On a momentum wheel's shaft, the motor's rotor and the lower ball bearing are clamped in one stack by an end screw. Something must keep them apart and pass the clamping force.

- Shaft: 17 mm.
- Gap from the rotor's end face to the bearing's inner ring: 4 mm.
- The inner ring is 22.8 mm outside; the stationary outer ring must not be touched.
- Clamping force: about 6 kN, from an M6 screw.
- It turns at 2,000 rpm in a sealed case, and must not tilt the bearing.
- One a year.

What matters here is two parallel end faces, 4 mm apart. A turned ring gives them, and 303 stainless keeps them flat under the screw without rusting in a closed case.

The bore is 17.1 mm: it slides over the shaft and leaves the centring to bearing and rotor. The outside is 22 mm, just inside the inner ring's 22.8, so it bears on nearly the whole ring and stays clear of the outer one. That leaves π/4 × (22² − 17.1²) = 150 mm², and 6 kN gives 40 MPa. Being round, it needs no balancing of its own.

The part in CadQuery (millimetres):

```python
"""Rotor spacer."""

import cadquery as cq

MOTOR_STACK = 8  # length of the lamination stack
MOTOR_SHOULDER = 36
BEARING_BORE = 17
LOWER_BEARING_Z = 42
ROTOR_Z, ROTOR_LONG, SPACER_D = MOTOR_SHOULDER - MOTOR_STACK - 2, MOTOR_STACK + 4, 22
d = SPACER_D
bore = BEARING_BORE + 0.1
long = LOWER_BEARING_Z - ROTOR_Z - ROTOR_LONG

result = cq.Workplane("XY").circle(d / 2).circle(bore / 2).extrude(long)
```
